- Top and rear cover of a round floor robot, indoors; 100,000 a year. Datum: centre, floor z = 0, nose toward −y; mm.
- Chassis: lip of radius 157.6, z 22 to 24, behind y = 15. Six screws from below at (±58, −125), (±137, 32), (±95, 103), landing at z = 58.
- Bumper, ahead of y = 4.6: inner radius 155.8, slides 3 aft; a knock on the flank slides it 1.5 and swings it 1.6° about (0, −131), either way. Its sensors and leads need free passage below z = 56.
- Top panels stand at z = 71.5. Front panel: 6.2 bosses ending at z = 65, at (±115, −54), (±77, −54), (±36, −128).
- Lid: pins 3.6 × 30 at (±96, −61.5, 71), arms 22 wide; a 3 mm foam pad behind each arm (y = −44) is squeezed by a third.
- Passages: bin well 142 × 84 at the centre; button board, 38 × 44, at y = −95.
- Latch, 12 × 10, snaps into a 2 mm panel at (0, 133), z = 69.2. Charging socket, M8, in the rear wall at z = 52.
- Lifted by this cover, the robot weighs 2.1 kg.

The cover is mostly openings and seats that must agree with each other, so one ABS moulding with 2 mm walls holds them all.

The rear wall has a radius of 160 and starts at y = 11, clear of the bumper's end. Ahead of it the wall steps in to 150.8, which leaves over 2 mm when the bumper is pushed straight home. A knock on the flank is the tighter case: the swing carries the bumper's end 160 × sin 1.6° = 4.5 mm aft on top of the 1.5 mm slide, to about 0.5 mm from the rear wall, and leaves just over 1 mm beside the stepped-in wall. Both still clear. Below z = 56 the front is cut away for sensors and leads; the cut's edge slopes by 5°, so that the mould's steel can close there.

Six cored bosses hang from the deck to the chassis. Lifting puts 21 / 6 = 3.5 N on each, which is little for a 2.9 mm screw. Cups sunk to z = 65 take the front panel's bosses and locate it.

The lid's pins drop into open slots 3.8 wide. A wall at y = −42 backs each friction pad and leaves it 2 of its 3 mm. The latch sits in its own sunk seat, and a thickened flat on the rear wall takes the socket.

CAD program (build123d, mm):

```python
"""Upper shell."""

import math
from build123d import *

SIDES = (1, -1)
DRAFT = 1
DEEP_DRAFT = 0.6
BORE_DRAFT = 0.55
WALL, LEAD_IN = 2, 0.3
COVE, ROOT = WALL / 2, WALL / 4  # inside radii between walls, and at the roots of ribs and bosses
PILOT, CLEAR, BOSS = 2.4, 3.3, 6.2  # for the 2.9 thread-forming screws
RADIUS = 160
FRONT_R = 150.5
STEP_Y, SPLIT = 11, 22  # where the rear wall starts, and where it meets the chassis
SHOULDER, DECK, SKIRT = 69.3, 71.5, 56
CEILING = DECK - WALL
TOWERS = [(s * x, y) for x, y in ((58, -125), (137, 32), (95, 103)) for s in SIDES]  # shell screws
TOWER_TOP = 58
SEAM_Y, SEAM_GAP = -48.5, 1
MARK_Y = 133
HINGE_X, HINGE_Y, HINGE_Z, HINGE_PIN, NECK_W, NECK_T = 96, -61.5, 71, 3.6, 22, 4  # goosenecks
NECK_R = SEAM_Y + SEAM_GAP / 2 - HINGE_Y
BRAKE_Y, BRAKE_Z = HINGE_Y + NECK_R + NECK_T + 2, 62.5  # the wall behind a gooseneck's friction pad
NECK_FRONT = HINGE_Y - 4.5  # a gooseneck's opening in the deck runs from here to that wall
PANEL_SCREWS, PANEL_SEAT = [(s * x, y) for x, y in ((HINGE_X + 19, -54), (HINGE_X - 19, -54), (36, -128)) for s in SIDES], 65
LATCH = (12, 10, 15)
LATCH_SEAT = 69.2
BUTTON_Y = -95
BUTTON_L = 41
KEY_BOARD = (38, 44)
RUN = 0.2
JACK_Z = 52
JACK_Y = 157.6
WELL = (142, 84)


def lean(height, degrees):
    return height * math.tan(math.radians(degrees))


def rect(w, h, at=(0, 0), r=0, turn=0):
    with BuildSketch() as sketch:
        with Locations(at):
            RectangleRounded(w, h, r, rotation=turn) if r else Rectangle(w, h, rotation=turn)
    return sketch.sketch


def pill(length, width, at=(0, 0), turn=0):
    with BuildSketch() as sketch:
        with Locations(at):
            SlotOverall(length, width, rotation=turn)
    return sketch.sketch


def outline(points, r=0, grow=0):
    area = sum(a[0] * b[1] - a[1] * b[0] for a, b in zip(points, [*points[1:], points[0]]))
    with BuildSketch() as sketch:
        Polygon(*(points if area > 0 else points[::-1]), align=None)
        if grow:
            offset(amount=grow, kind=Kind.INTERSECTION)
        if r:
            fillet(sketch.vertices(), r)
    return sketch.sketch


def drafted(sketch, z0, z1, draft=DRAFT, r=0):
    """The sketch at z0, drawn to z1 and narrowing by the draft on its way (widening, if negative). r rounds its edge at z1."""
    way, solids = Vector(0, 0, math.copysign(1, z1 - z0)), []
    for face in sketch.faces():
        solid = Solid.extrude(Pos(0, 0, z0) * face, way * abs(z1 - z0))
        walls = [f for f in solid.faces() if abs(f.normal_at().Z) < 0.5]
        solid = solid.draft(walls, Plane((0, 0, z0), z_dir=way), draft) if draft else solid
        solids.append(solid.fillet(r, solid.faces().sort_by(Axis((0, 0, 0), way))[-1].edges()) if r else solid)
    return solids[0] if len(solids) == 1 else Part(solids)


def turned(profile):
    """A profile of (radius, z) revolved about z, with its seam to the rear. A third number rounds that corner."""
    section = outline([corner[:2] for corner in profile]).face()
    for r, z, blend in (corner for corner in profile if len(corner) > 2):
        section = section.fillet_2d(blend, [section.vertices().sort_by_distance((r, z, 0))[0]])
    return Solid.revolve(Plane.YZ * section, 360, Axis.Z)


def across(sketch, x0, x1):
    """A sketch in (y, z) drawn along x."""
    return Solid.extrude((Plane.YZ.offset(x0) * sketch).face(), (x1 - x0, 0, 0))


def rod(start, way, d, length):
    return Solid.make_cylinder(d / 2, length, Plane(start, z_dir=way))


def pad(sketch, z0, z1, draft=DRAFT, r=0):
    add(drafted(sketch, z0, z1, draft, r))


def pocket(sketch, z0, z1, draft=DRAFT, r=0):
    add(drafted(sketch, z0, z1, draft, r), mode=Mode.SUBTRACT)


def cove(r, where=lambda edge: True):
    """Rounds the inside corners that the last feature has made."""
    sides = {edge: [] for edge in edges(Select.LAST)}
    for face in faces():
        for edge in face.edges():
            if edge in sides:
                sides[edge].append((face.normal_at(edge @ 0.5), edge % 0.5))
    fillet([edge for edge, pair in sides.items() if len(pair) == 2 and pair[0][0].cross(pair[1][0]).dot(pair[0][1]) < -0.5 and where(edge)], r)


def footed(solid, plate, r):
    """A wall on its plate, with the inside corner between the two rounded."""
    with BuildPart() as joined:
        add(plate)
        add(solid)
        cove(r)
    return joined.part


def posts(places, d, z0, z1, draft=DRAFT, mode=Mode.ADD):
    """Round posts, d across at z0 and narrowing toward z1."""
    height = abs(z1 - z0)
    with Locations(*[Plane((x, y, z0), x_dir=(1, 0, 0), z_dir=(0, 0, z1 - z0)).location for x, y in places]):
        foot = (Align.CENTER, Align.CENTER, Align.MIN)
        Cone(d / 2, d / 2 - lean(height, draft), height, align=foot, mode=mode) if draft else Cylinder(d / 2, height, align=foot, mode=mode)


def holes(places, d, z0, z1, draft=0):
    posts(places, d, z0, z1, draft, Mode.SUBTRACT)


def bores(places, d, mouth, floor, draft=0, lead=LEAD_IN):
    """Holes with a lead-in chamfer at the mouth."""
    holes(places, d, mouth, floor, draft)
    holes(places, d + 2 * lead, mouth, mouth + math.copysign(1.2 * lead, floor - mouth), 45)


def bosses(places, tip, root, d=BOSS, depth=None, r=0):
    """Screw bosses from their tip to their root, which r rounds, cored for the screw."""
    posts(places, d, tip, root, -DEEP_DRAFT)
    if r:
        cove(r)
    bores(places, PILOT, tip, tip + math.copysign(depth, root - tip) if depth else root, BORE_DRAFT)


def rear_half(y, z0, z1):
    """All that lies behind y, with draft from the shell's seam."""
    return across(outline([(y + lean(abs(z - SPLIT), DRAFT), z) for z in (z0, z1)] + [(200, z1), (200, z0)]), -200, 200)


def shell_body(inset=0):
    """The upper shell as a solid, or the room inside it."""
    foot, corner = SPLIT - inset / 2, [COVE] * bool(inset)
    brow = [(FRONT_R - 0.3 - inset, DECK - inset, COVE)] if inset else [(FRONT_R - 0.3, DECK - 0.2), (FRONT_R - 1, DECK)]
    with BuildPart() as body:
        add(turned([(0, foot), (RADIUS - inset, foot), (RADIUS - 0.6 - inset, SHOULDER - 0.8 * inset, *corner), (FRONT_R - 1 - inset / 5, DECK - inset), (0, DECK - inset)]))
        add(rear_half(STEP_Y + inset, foot, DECK), mode=Mode.INTERSECT)
        if inset:
            fillet(body.faces().sort_by(Axis.Y)[0].edges().filter_by_position(Axis.Z, foot + 1, DECK), 0.8)
        add(turned([(0, foot), (FRONT_R + 0.3 - inset, foot), *brow, (0, DECK - inset)]))
    return body.part


def jack_core():
    return [rod((0, 150, JACK_Z), (0, 1, 0), 8.2, JACK_Y - 150), rod((0, JACK_Y, JACK_Z), (0, 1, 0), 12, 60)]


def front_opening():
    return drafted(rect(400, 200, (0, -125)), SPLIT - 1, SKIRT, 5)


with BuildPart() as shell:
    add(shell_body())
    add(shell_body(WALL), mode=Mode.SUBTRACT)
    # Open at the front below the skirt, for the bumper's sensors and leads
    add(front_opening(), mode=Mode.SUBTRACT)
    # Openings for the bin and the button board
    pocket(rect(WELL[0] + 0.4, WELL[1] + 0.4, r=8.2), DECK, CEILING)
    pocket(rect(KEY_BOARD[0] + 3, BUTTON_L + 12, (0, BUTTON_Y), 3), DECK, CEILING)
    bosses(TOWERS, TOWER_TOP, CEILING, r=ROOT)
    # Cups that take the front panel's bosses, hinge seats, and the walls that back the friction pads
    posts(PANEL_SCREWS, 10.2, PANEL_SEAT - WALL, CEILING, -DRAFT)
    cove(ROOT)
    for s in SIDES:
        pad(rect(NECK_W + 3, WALL, (s * HINGE_X, BRAKE_Y + WALL / 2)), CEILING, BRAKE_Z, DEEP_DRAFT)
        cove(ROOT)
        add(footed(drafted(rect(NECK_W + 15, 18, (s * HINGE_X, HINGE_Y - 1.5), 3), CEILING, HINGE_Z - 3.8), drafted(rect(NECK_W + 20, 24, (s * HINGE_X, HINGE_Y - 1.5)), CEILING, CEILING + 1, 0), ROOT))
        pocket(rect(NECK_W + 0.7, BRAKE_Y - NECK_FRONT, (s * HINGE_X, (BRAKE_Y + NECK_FRONT) / 2), 0.8), DECK, HINGE_Z - 3.8)
        add(across(pill(12, HINGE_PIN + RUN, (HINGE_Y, HINGE_Z + 6 - (HINGE_PIN + RUN) / 2), 90), s * HINGE_X - NECK_W / 2 - 4.5, s * HINGE_X + NECK_W / 2 + 4.5), mode=Mode.SUBTRACT)
    holes(PANEL_SCREWS, BOSS + 0.3, PANEL_SEAT, DECK, -DRAFT)
    holes(PANEL_SCREWS, CLEAR, PANEL_SEAT - WALL, PANEL_SEAT)
    # Seat of the lid's latch
    pad(rect(LATCH[0] + 8.4, LATCH[1] + 8.4, (0, MARK_Y), 3), CEILING, LATCH_SEAT - WALL)
    cove(ROOT)
    pocket(rect(LATCH[0] + 4.6, LATCH[1] + 4.6, (0, MARK_Y), 1), DECK, LATCH_SEAT)
    pocket(rect(LATCH[0] + 0.2, LATCH[1] + 0.2, (0, MARK_Y)), LATCH_SEAT, LATCH_SEAT - WALL, 0)
    # Seat of the 5.5 x 2.1 charging socket
    add(across(outline([(156.1, JACK_Z - 9), (158.6, JACK_Z - 9), (158.3, SHOULDER - 1), (155.8, SHOULDER - 0.5)]), -10, 10) & drafted(rect(18, 20, (0, 155)), DECK, JACK_Z - 10))
    add(jack_core(), mode=Mode.SUBTRACT)

result = shell.part
```
